Design the plate that closes the end of a generator set's base rail and meets the door sill when the 2,200 kg set is dragged. Measured from the rail's extreme end at floor level, the outer face has to run straight down from 200 mm to 60 mm height, then slope back to a point 59 mm in and 10 mm up. The rail's web is cut to lie behind it, and a 140 mm wide cap ends against it at the top. If one end of the set rests on a sill, each plate passes about 5.4 kN to the web. Each set has four such ends, so 1,200 plates are needed a year.

A sill should lift the rail, not stop it. The lower part therefore slopes at about 40 degrees to the floor, and one plate with a single bend covers both the upright and the sloping face. A separate skid shoe would add a weld across the very edge that strikes the sill.

I use 5 mm S235, laser-cut and folded. The plate is 140 mm wide to close the full width under the cap. The load goes through the plate into the web welded behind it, so the plate does not have to span the rail on its own.

An upright opening, 22 x 50 mm with rounded corners, is cut in the vertical face, centred 98 mm above the floor.

The model, in CadQuery:

```python
"""End plate."""

import math
import cadquery as cq

BEND_R = 6.5  # inside radius
SKID_H = 200
CAP_W = 140
END_T = 5
END_PROFILE = [(0, SKID_H), (0, 60), (59, 10)]


def make_end_plate():
    top, bend, toe = END_PROFILE
    turn = math.atan2(toe[0] - bend[0], bend[1] - toe[1])
    inner_bend = (bend[0] + END_T, bend[1] + END_T * math.tan(turn / 2))
    inner_toe = (toe[0] + END_T * math.cos(turn), toe[1] + END_T * math.sin(turn))

    plate = (
        cq.Workplane("XZ")
        .polyline([top, bend, toe, inner_toe, inner_bend, (top[0] + END_T, top[1])])
        .close()
        .extrude(CAP_W / 2, both=True)
    )
    for (x, z), r in ((bend, BEND_R + END_T), (inner_bend, BEND_R)):
        plate = plate.edges("|Y").edges(cq.selectors.NearestToPointSelector((x, 0, z))).fillet(r)

    window = (
        cq.Workplane("YZ", origin=(0, 0, 98))
        .rect(22, 50)
        .extrude(END_T)
        .edges("|X")
        .fillet(10)
    )
    return plate.cut(window)


result = make_end_plate()
```
